Buyers of a small robot kit mount their own battery and controller boards on this top plate, 0.3 kg in all, with M3 screws at hole spacings up to 80 mm or with cable ties, and without drilling. It rests on four posts with M3 threads which, from the plate's centre with x and y toward the sides without wheels, stand at (29.5, 65), (-65, 29.5), (-29.5, -65) and (65, -29.5); the wheels lie on the 45° diagonals, begin 81 mm from the centre and reach up to the plate's underside. Eight thin motor leads come up from below near the middle, the boards may have bare solder joints underneath, and we need 2,000 plates a year for indoor use.

Bare solder joints rule out a metal plate, so I take 3 mm acrylic. It is laser cut, because the work is nearly all slots.

Round holes would suit only known boards. Slots 3.5 mm wide pass an M3 screw or a narrow tie and leave the spacing free along their length. Across them the spacing is set by where the slots lie, so a board with four holes may line up at only two. It then takes two screws in one slot and a cable tie at its other edge. Five lie on each side of the middle, 52 mm long, and three more at each end, the longest 97.5 mm. Two screws in that one can stand up to 94 mm apart. The slots are 9.7 mm apart, which leaves 6.2 mm of acrylic between them.

The posts form a square of 101 mm, so 3 N in the middle gives at most 3 x 101 / 4 = 76 N mm. Even if the narrowest section, 33 mm net, took all of it, the stress would be 76 / (33 x 3² / 6) = 1.5 MPa.

A 16.5 mm hole in the centre passes the leads. The octagon, 140 mm across, ends 10 mm short of the wheels. Four 6.5 mm holes lie near the edges.

The model, in build123d:

```python
"""Upper deck."""

from build123d import *

DECK_W = 140
DECK_FLAT = 60  # length of a flat without a wheel
DECK_T = 3
DECK_CORNER_R = 1
CORNER_HOLE = (29.5, 65)
M3_CLEAR = 3.4
CABLE_HOLE_D = 16.5
EDGE_HOLE_D = 6.5
EDGE_HOLE_R = 63.5
SLOT_W = 3.5
SLOT_PITCH = 9.7
CROSS_SLOTS, CROSS_SLOT_L, CROSS_SLOT_FIRST = 5, 52, 17
SIDE_SLOTS, SIDE_SLOT_L, SIDE_SLOT_FIRST = 3, 97.5, 34  # each is two pitches shorter than the last


def quarters(x, y):
    """A point and its three copies, a quarter turn apart."""
    return [(x, y), (-y, x), (-x, -y), (y, -x)]


CORNER_HOLES = quarters(*CORNER_HOLE) + quarters(-CORNER_HOLE[0], CORNER_HOLE[1])


def deck_outline():
    with BuildSketch() as outline:
        Rectangle(DECK_W, DECK_W)
        chamfer(outline.vertices(), (DECK_W - DECK_FLAT) / 2)
        fillet(outline.vertices(), DECK_CORNER_R)
        with Locations(*CORNER_HOLES):
            Circle(M3_CLEAR / 2, mode=Mode.SUBTRACT)
    return outline.sketch


with BuildPart() as deck:
    extrude(deck_outline(), amount=DECK_T)
    with BuildSketch():
        Circle(CABLE_HOLE_D / 2)
        with PolarLocations(EDGE_HOLE_R, 4):
            Circle(EDGE_HOLE_D / 2)
        for k in range(CROSS_SLOTS):
            with PolarLocations(CROSS_SLOT_FIRST + k * SLOT_PITCH, 2, start_angle=90):
                SlotOverall(CROSS_SLOT_L, SLOT_W, rotation=90)
        for k in range(SIDE_SLOTS):
            with PolarLocations(SIDE_SLOT_FIRST + k * SLOT_PITCH, 2):
                SlotOverall(SIDE_SLOT_L - 2 * k * SLOT_PITCH, SLOT_W, rotation=90)
    extrude(amount=DECK_T, mode=Mode.SUBTRACT)

result = deck.part
```
